A battery module is lifted by two handles, one at each end of its top panel. Please design the handle.

Datum is the edge between panel and side face, at the middle of the 250 mm case depth. The panel offers two M8 threads, 18 mm in from the side face and 77 mm either side of the middle. Nothing may stand out past the side face. Inward you have 40 mm before labels and fittings begin. Those fittings rise up to 43 mm above the panel, and the handle should guard them if the module tips.

A bare hand takes hold with four fingers. One handle may carry the whole module: 1,320 N straight up. Use is indoors. We need 2,000 a year, without press tools.

The handle is one blank of 4 mm S235, laser cut, folded and powder coated, since press tools are ruled out.

- The back stands in line with the side face. A foot reaches 33 mm inward and takes the two screws in 9 mm holes. They lie 5.5 mm from the bend, so they are drilled after folding.
- At 82 mm high it stands well above the 43 mm fittings.
- The hand slot is 150 mm long. Its upper edge is turned inward as a grip 130 mm wide and 18 mm deep, so fingers bear on a bend and not on a cut edge. 29 mm stays open below it.
- Beside the grip, 10 mm reliefs leave only web and top lip to carry the load: 1,320 × 150 / 8 = 24,750 N·mm on about 590 mm³ is 42 MPa, before the notch effect. The slot's upper corners therefore have an 8 mm radius.

CAD program (CadQuery, mm):

```python
"""Handle."""

import cadquery as cq

SIDES = (-1, 1)
CLEAR = {3: 3.4, 4: 4.5, 5: 5.5, 6: 6.6, 8: 9}
HANDLE_T, HANDLE_L, HANDLE_H, HANDLE_FOOT, HANDLE_LIP, HANDLE_CORNER = 4, 244, 82, 33, 18, 5
HAND_SLOT_L, HAND_SLOT_Z, GRIP_Z = 150, 17, 46  # the slot's upper edge is turned in as a grip
GRIP_RELIEF, SLOT_CORNER, GRIP_FILLET = 10, 8, 1.5  # wide reliefs beside the grip, whose round corners bear the whole weight
HANDLE_SCREW_IN, HANDLE_SCREW_PITCH = 18, 154


def handle_blank():
    """Its back stands on x = 0; foot, grip and lip turn inward, toward +x."""
    inner, outer = HANDLE_T, 2 * HANDLE_T  # bend radii
    body = (
        cq.Workplane("XZ")
        .moveTo(HANDLE_FOOT, 0)
        .lineTo(outer, 0)
        .tangentArcPoint((-outer, outer))
        .lineTo(0, HANDLE_H - outer)
        .tangentArcPoint((outer, outer))
        .lineTo(HANDLE_LIP, HANDLE_H)
        .lineTo(HANDLE_LIP, HANDLE_H - HANDLE_T)
        .lineTo(HANDLE_T + inner, HANDLE_H - HANDLE_T)
        .tangentArcPoint((-inner, -inner))
        .lineTo(HANDLE_T, HANDLE_T + inner)
        .tangentArcPoint((inner, -inner))
        .lineTo(HANDLE_FOOT, HANDLE_T)
        .close()
        .extrude(HANDLE_L / 2, both=True)
    )
    root = GRIP_Z + 2.5 * HANDLE_T  # the reliefs beside the grip end here
    slot = (
        cq.Workplane("YZ")
        .center(0, (HAND_SLOT_Z + root) / 2)
        .rect(HAND_SLOT_L, root - HAND_SLOT_Z)
        .extrude(HANDLE_T)
        .edges("|X and <Z")
        .fillet(HANDLE_T)
        .edges("|X and >Z")
        .fillet(SLOT_CORNER)
    )
    half_grip = HAND_SLOT_L / 2 - GRIP_RELIEF
    grip = (
        cq.Workplane("XZ")
        .moveTo(0, root)
        .lineTo(0, GRIP_Z + outer)
        .tangentArcPoint((outer, -outer))
        .lineTo(HANDLE_LIP, GRIP_Z)
        .lineTo(HANDLE_LIP, GRIP_Z + HANDLE_T)
        .lineTo(HANDLE_T + inner, GRIP_Z + HANDLE_T)
        .tangentArcPoint((-inner, inner))
        .lineTo(HANDLE_T, root)
        .close()
        .extrude(half_grip, both=True)
    )
    return (
        body.cut(slot)
        .union(grip)
        .edges("|X")
        .filter(lambda e: abs(e.Center().z - root) < 0.1 and abs(abs(e.Center().y) - half_grip) < 0.1)
        .fillet(GRIP_FILLET)
        .edges("|Z")
        .filter(lambda e: e.Center().x > HANDLE_LIP - 1)
        .fillet(HANDLE_CORNER)
    )


screw_holes = (
    cq.Workplane("XY")
    .pushPoints([(HANDLE_SCREW_IN, side * HANDLE_SCREW_PITCH / 2) for side in SIDES])
    .circle(CLEAR[8] / 2)
    .extrude(HANDLE_T)
)

result = handle_blank().cut(screw_holes)
```
